- Closes a service opening in the upper deck of a spraying drone, above the potted power board.
- Opening: 180 × 65 mm with 8 mm corner radii, in a plate 3 mm thick. Datum: its centre, on the deck's top face.
- Above: the liquid tank's floor, 5 mm over the deck at its lowest, comes down vertically.
- Beside it: two round feet, 16 mm across, at 76 mm either way along the opening and 46.5 mm forward.
- Below: leads run 3.5 mm under the deck.
- A technician opens it by hand, without tools, with the tank out.
- It must shed spilt pesticide and wash water; there is no pressure.
- 6,000 a year.

A lid that opens by hand and seals against a bare plate edge can be one piece of rubber, with no screws or separate gasket. EPDM stands water and weather; the oils and solvents in some pesticides swell it, so spills have to be washed off.

The neck is 180 × 65 mm, the size of the opening, and 2.7 mm deep, a little less than the plate. Above it a 2 mm rim laps the deck by 3 mm all round. It stays 3 mm under the tank and 3 mm clear of the feet.

Below, a lip stands out 0.7 mm on each side and holds the lid in. Its tapered flank lets it push through the hole, and it hangs only 1.8 mm under the plate, clear of the leads. The underside is hollow, which leaves 2 mm walls that can fold inward as the lip snaps past.

A neck of the plate's own 3 mm would squeeze no rubber, and wash water could creep under the rim. At 2.7 mm, rim and lip pinch the plate by 0.3 mm.

A tab at one end is there to pull the lid by. A gloved finger can't get under a short one that lies flat on the deck. So it reaches 20 mm past the rim and slopes up, and its end stands 10 mm clear of the deck, where a fingertip goes under. At 2 mm thick its top is then 12 mm over the deck, and the tank bends it down by up to 7 mm as it comes; the model shows it free. In rubber of about 4 MPa, 16 mm wide, that takes only 3 × 4 × 10.7 × 7 / 20³ = 0.1 N. The part is compression moulded, and the soft lip is stripped out of the cavity, so the mould needs no slides.

The model, in build123d:

```python
"""Hatch. A rubber lid that snaps into the deck."""

import math
from build123d import *

PLATE = 3
HATCH = (180, 65)
ADD = Mode.ADD
CUT = Mode.SUBTRACT
CENTRE = [(0, 0)]


def corners(x, y):
    return [(x, y), (-x, y), (-x, -y), (x, -y)]


def inset(points, by):
    """A polygon with every side moved inward."""
    ring = [Vector(*p) for p in points]
    turn = math.copysign(1, sum(a.cross(b).Z for a, b in zip(ring, ring[1:] + ring[:1])))
    normals = [Vector(0, 0, turn).cross(b - a).normalized() for a, b in zip(ring, ring[1:] + ring[:1])]
    return [tuple(p + (m + n) * (by / (1 + m.dot(n))))[:2] for p, m, n in zip(ring, normals[-1:] + normals, normals)]


def outline(points, r=0):
    """A closed sketch through the points, with corners of radius r."""
    with BuildSketch(mode=Mode.PRIVATE) as sketch:
        with BuildLine():
            Polyline(*points, close=True)
        make_face()
        if r:
            fillet(sketch.vertices(), r)
    return sketch.face()


def prism(points, z0, z1, r=0, draft=0, mode=ADD, on=Plane.XY):
    """Extrudes a polygon from z0 to z1; draft narrows it on the way."""
    if draft:
        lean = abs(z1 - z0) * math.tan(math.radians(draft))
        return loft([on.offset(z0) * outline(points, r), on.offset(z1) * outline(inset(points, lean), r)], ruled=True, mode=mode)
    return extrude(on.offset(z0) * outline(points, r), z1 - z0, dir=on.z_dir, mode=mode)


def pad(w, l, z0, z1, at=CENTRE, r=0, draft=0, mode=ADD, on=Plane.XY):
    """Rectangular bosses, or pockets."""
    with BuildPart(mode=Mode.PRIVATE) as one:
        prism(corners(w / 2, l / 2), z0, z1, r, draft)
    add([on.location * Pos(x, y) * one.part for x, y in at], mode=mode)


w, l = HATCH
neck = PLATE - 0.3  # so that rim and lip pinch the plate
with BuildPart() as hatch:
    pad(w + 6, l + 6, 0, 2, r=11, draft=20)
    pad(w, l, 0, -neck, r=8)
    pad(w + 1.4, l + 1.4, -neck, -neck - 1.8, r=8.7, draft=30)
    pad(w - 4, l - 4, -neck - 1.8, 0, r=6, draft=3, mode=CUT)
    tab = [(1, 0), (4, 0), (23, 10), (23, 12), (3, 2), (1, 2)]  # x from the neck, z; drawn free, but the tank bends it down
    prism([(w / 2 + x, z) for x, z in tab], -8, 8, on=Plane.XZ)  # to pull it by

result = hatch.part
```
